- Carries one end of a 1.4 kg revolving lamp door, which turns 180 degrees. The same part is to serve top and bottom.
- Datum: the outer face of the door's 3 mm end plate, on the axis.
- Screws: two M4 threads behind the plate, 12 to each side and 4 off the axis.
- Bearing: 10 bore, inner ring 13.8 outside, 6 wide. It starts 11 from the datum at the bottom and 12 at the top.
- At the top, a coupling with a 10 mm bore covers 29 to 41 from the datum. Its set screw bears at 35, and it brings up to 3 N m.
- At the bottom, eight 1.5 mm lamp wires pass through the middle in a sleeve 7 outside. They must come out beyond a deck whose far face lies 25 from the datum.
- 1,200 a year.

The wires need a 7 mm bore and the bearing allows 10 mm outside, so the wall is 1.5 mm. That asks for steel. Stainless 303 turns cleanly and needs no plating inside a long, narrow bore.

Torque and the push of the set screw are the cases to check. The set screw needs a flat, 0.5 mm deep and 9 long, which thins the wall to 1 mm. Even a full 9 × 7 mm tube would see only 3,000 / 91 = 33 MPa.

The push is too much for the bare tube. Tightened to 1.7 N m, the M4 set screw presses with 1,700 / (0.2 × 4) = 2,100 N. Taken as a ring 9 long, 1 thick and 4 in mean radius, the wall under it sees 0.318 × 2,100 × 4 / 1.5 = 1,800 MPa, and 303 yields at about 240. The wall would dent and the coupling work loose. So before the top pivot is fitted, a steel plug 7 mm across and 12 long, turned to a sliding fit, is bonded into its bore, flush with the coupling end. It backs the whole flat, and the wall is only squeezed: under the screw's flat point, 2.5 mm across, it sees 2,100 / 4.9 = 430 MPa, and the point would sink in at about 3 × 240 = 720. The bottom pivot takes no coupling and stays open for the wires.

A flange 34 mm across and 3 thick takes two M4 screws. Behind it, a 13 mm shoulder ends 11 mm from the door and rests on the bearing's inner ring only. At the bottom it carries the door. At the top it leaves 1 mm, so heights can vary without clamping the door.

The total length of 39.5 mm brings the end well into the coupling. At the bottom the same length stands 14.5 mm out of the deck, so the wires don't rub on its edge.

The model, in CadQuery:

```python
"""Door pivot."""

import cadquery as cq

B6900 = (10, 22, 6)
DOOR_PORT = (12, -4)
PIVOT_FLANGE, PIVOT_SHOULDER, PIVOT_L, PIVOT_BORE = (34, 3), 11, 39.5, 7  # eight lamp wires of 1.5 pass
FLAT = 0.5
FLAT_L = 9
CLEAR = {3: 3.4, 4: 4.5, 5: 5.5, 6: 6.6, 8: 9}
SIDES = (1, -1)


def pair(x, y=0):
    return [(s * x, y) for s in SIDES]


def spin(section):
    """Revolves a section (radius, height) about z."""
    return cq.Workplane("XZ").polyline(section).close().revolve(360, (0, 0), (0, 1))


PIVOT_R = B6900[0] / 2
PIVOT = [(PIVOT_FLANGE[0] / 2, 0), (PIVOT_FLANGE[0] / 2, PIVOT_FLANGE[1]), (PIVOT_R + 1.5, PIVOT_FLANGE[1]), (PIVOT_R + 1.5, PIVOT_SHOULDER), (PIVOT_R, PIVOT_SHOULDER),
         (PIVOT_R, PIVOT_L - 0.5), (PIVOT_R - 0.5, PIVOT_L)]
PIVOT_HOLES = pair(*DOOR_PORT)


def flat(d, z):
    """The flat for a set screw, on a shaft d across, from z upward."""
    return cq.Workplane("XY", origin=(0, -d / 2, z)).box(d, FLAT, FLAT_L, centered=(True, False, False))


holes = cq.Workplane("XY").pushPoints(PIVOT_HOLES).circle(CLEAR[4] / 2).extrude(PIVOT_FLANGE[1])

result = (
    spin([(PIVOT_BORE / 2, 0), *PIVOT, (PIVOT_BORE / 2, PIVOT_L)])
    .cut(holes)
    .cut(flat(2 * PIVOT_R, PIVOT_L - FLAT_L))  # at the top, a steel plug 7 x 12 bonded into the bore backs it
)
```
